Every hydraulic pipe saw needs a plate on its gearbox lid that shows type, serial number and oil limits, large enough to read in a trench. The lid is painted cast aluminium, and its flat field between screw heads and lever boss measures 119 x 86 mm; a hand lever sweeps 3.3 mm above the lid close by. The plate meets rain, mud, hydraulic oil and -10 to 50 °C, is wiped with gloves and bare hands, carries no load, turns upside down in use, and is needed 200 times a year.

A plate of 102 x 73 mm uses most of the free field and leaves a border of paint round it. It is 0.5 mm thick, so the plate and low stud heads stay under the lever.

The material is aluminium 5052-H32. It does not rust, and on an aluminium lid it sets up no corrosion couple. Glue alone would be a risk with oil and an upside-down lap, so four 2.4 mm holes, 3 mm in from the edges, take 2 mm drive studs.

Outline and holes are laser-cut in one go, which needs no tool for 200 pieces. The corners are rounded to 1 mm. Hands wipe across the plate, so its upper edge gets a 0.2 mm chamfer. That is cut, because a sheet this thin is too limp to tumble.

A blank plate would show nothing of what the saw needs it for. So type, serial number and oil limits, 10 MPa and 30 L/min, are engraved 0.1 mm deep in letters 5 mm high, so that oil and wiping don't take them off. They take four lines, the longest about 70 mm, which fit between the studs. The letters are cut in the same setting as the chamfer, and each plate gets its own serial number.

CAD program (build123d, mm):

```python
"""Data plate. x and y are measured from the lid's origin, so the plate's middle lies at (-80, -26.5); its underside is z = 0."""

from build123d import *

SIDES = (-1, 1)  # both ways from the plate's middle
DATA_PLATE, DATA_PLATE_AT, LABEL_T = (102, 73), (-80, -26.5), 0.5
LABEL_BREAK = 0.2  # the chamfer round the data plate
MARKING = ("TYPE: PIPE CUTTER", "SERIAL No. 0001", "OIL: MAX 10 MPa", "OIL: MAX 30 L/min")  # each plate gets its own serial number
FONT_SIZE, LINE_PITCH, ENGRAVED = 7, 12, 0.1  # this font size makes capitals 5 high


def rims(piece, *planes):
    """The outlines of the faces that lie in these planes."""
    return ShapeList(face.outer_wire() for plane in planes for face in piece.faces().filter_by(plane) if plane.contains(face.center(), 1e-3))


DATA_STUDS = [(DATA_PLATE_AT[0] + a * (DATA_PLATE[0] / 2 - 3), DATA_PLATE_AT[1] + b * (DATA_PLATE[1] / 2 - 3)) for a in SIDES for b in SIDES]
STUD_D = 2

with BuildPart() as plate:
    with BuildSketch():
        with Locations(DATA_PLATE_AT):
            RectangleRounded(*DATA_PLATE, 1)
        with Locations(*DATA_STUDS):
            Circle(STUD_D / 2 + 0.2, mode=Mode.SUBTRACT)
    extrude(amount=LABEL_T)
    chamfer(rims(plate.part, Plane.XY.offset(LABEL_T)).edges(), LABEL_BREAK)
    with BuildSketch(Plane.XY.offset(LABEL_T)):
        for k, line in enumerate(MARKING):
            with Locations((DATA_PLATE_AT[0], DATA_PLATE_AT[1] + ((len(MARKING) - 1) / 2 - k) * LINE_PITCH)):
                Text(line, FONT_SIZE)
    extrude(amount=-ENGRAVED, mode=Mode.SUBTRACT)

result = plate.part
```
